Two of these stand upright in a drone's nose and hold the camera between them. Yearly need: 600.

Heights are from the top of the floor plate, x from the body's centre with the nose at minus. Floor and roof plates are 2 mm thick and 28 mm apart. Each has a round-ended slot, 6.2 x 2.1 mm, centred at x = -65.5 and running fore and aft. Screws in the nose posts pull the two plates together. Those posts are 5 mm thick at x = -74.5, so stay behind x = -72.

The camera has two M2 screws a side, 6 mm apart. Put the lower one at x = -64, 11.5 mm up. The user must be able to tilt the camera from level to 30° up and lock it by hand tool. Outside each plate stands the wall of a propeller duct, only 7 to 9 mm away at the camera screws. Load is the camera's own few grams plus knocks. Avoid extra screws; low mass matters.

The load is small and the slot is 2.1 mm wide, so 2 mm phenolic laminate, drilled and routed, is light and strong enough.

The plate is 20.5 mm long, from x = -71.5 to -51, which leaves 0.5 mm behind the nose posts. A 4.8 mm tab at top and bottom enters the slots, and its corners wedge in their round ends. The shoulders are 28.08 mm apart, 0.04 mm over at each end, so the nose screws clamp the plate and it needs no screw of its own. Round reliefs of 0.9 mm radius beside the tabs let the shoulders seat; a cutter could not leave sharp corners there.

The lower camera screw has a 2.2 mm pivot hole. The upper one runs in an arc slot of 6 mm radius that sweeps 35° back from upright. Tightening it locks the tilt, but not with an ordinary tool while the ducts are on. At the slot's rear end the duct is 7.1 mm from the plate, and a 2 mm cap head leaves 5.1 mm: too little for a straight driver or for a stock 1.5 mm hex key, whose short leg is about 14 mm. So the kit includes a 1.5 mm key with its short leg ground down to 5 mm, measured over the bend, and four M2 socket cap screws for the camera. The key is used with its long leg toward the nose, where the gap to the duct widens. The model below holds only the plate; the key and the screws are bought, and the key is then ground.

The part in CadQuery (millimetres):

```python
"""Side plate. Lies flat; y is the height over the bottom plate."""

import math

import cadquery as cq

M2_CLEAR = 2.2
PLATE_T = 2
INSIDE_H = 28
CUT_R = 0.9  # smallest inside corner of a routed piece
LEAD_IN = 0.3  # corner radius at the tabs' ends
CAMERA_PIVOT = (-64, 11.5)  # x, and height over the bottom plate
CAMERA_HOLE_PITCH = 6
CAMERA_TILT = 35  # the upper screw runs back in an arc slot, and clamps the tilt
SIDE_FRONT_X = -71.5
SIDE_REAR_X = -51
SIDE_CORNER_R = 1
SIDE_NIP = 0.04  # at each shoulder: the nose screws clamp the side plates between top and bottom plate
TAB_X = -65.5
TAB_L = 4.8  # its four corners wedge in the slot's round ends


def polar(radius, angle):
    a = math.radians(angle)
    return (radius * math.cos(a), radius * math.sin(a))


shoulder = INSIDE_H / 2 + SIDE_NIP  # from mid-height
tab_end = INSIDE_H / 2 + PLATE_T
tab_front = TAB_X - TAB_L / 2
tab_rear = TAB_X + TAB_L / 2

# upper half of the outline, mirrored about mid-height
plate = (
    cq.Workplane("XY", origin=(0, INSIDE_H / 2, 0))
    .moveTo(SIDE_FRONT_X, 0)
    .lineTo(SIDE_FRONT_X, shoulder)
    .lineTo(tab_front - 2 * CUT_R, shoulder)
    # reliefs let the shoulders seat
    .threePointArc((tab_front - CUT_R, shoulder - CUT_R), (tab_front, shoulder))
    .lineTo(tab_front, tab_end)
    .lineTo(tab_rear, tab_end)
    .lineTo(tab_rear, shoulder)
    .threePointArc((tab_rear + CUT_R, shoulder - CUT_R), (tab_rear + 2 * CUT_R, shoulder))
    .lineTo(SIDE_REAR_X, shoulder)
    .lineTo(SIDE_REAR_X, 0)
    .mirrorX()
    .extrude(PLATE_T)
)
plate = plate.edges("|Z and (<X or >X)").fillet(SIDE_CORNER_R)
plate = plate.edges("|Z and (<Y or >Y)").fillet(LEAD_IN)

# camera screws: pivot hole and arc slot
inner = CAMERA_HOLE_PITCH - M2_CLEAR / 2
outer = CAMERA_HOLE_PITCH + M2_CLEAR / 2
start, middle, end = 90 - CAMERA_TILT, 90 - CAMERA_TILT / 2, 90
camera = (
    cq.Workplane("XY", origin=(*CAMERA_PIVOT, 0))
    .circle(M2_CLEAR / 2)
    .moveTo(*polar(outer, start))
    .threePointArc(polar(outer, middle), polar(outer, end))
    .tangentArcPoint(polar(inner, end), relative=False)
    .threePointArc(polar(inner, middle), polar(inner, start))
    .tangentArcPoint(polar(outer, start), relative=False)
    .close()
    .extrude(PLATE_T)
)

result = plate.cut(camera)
```
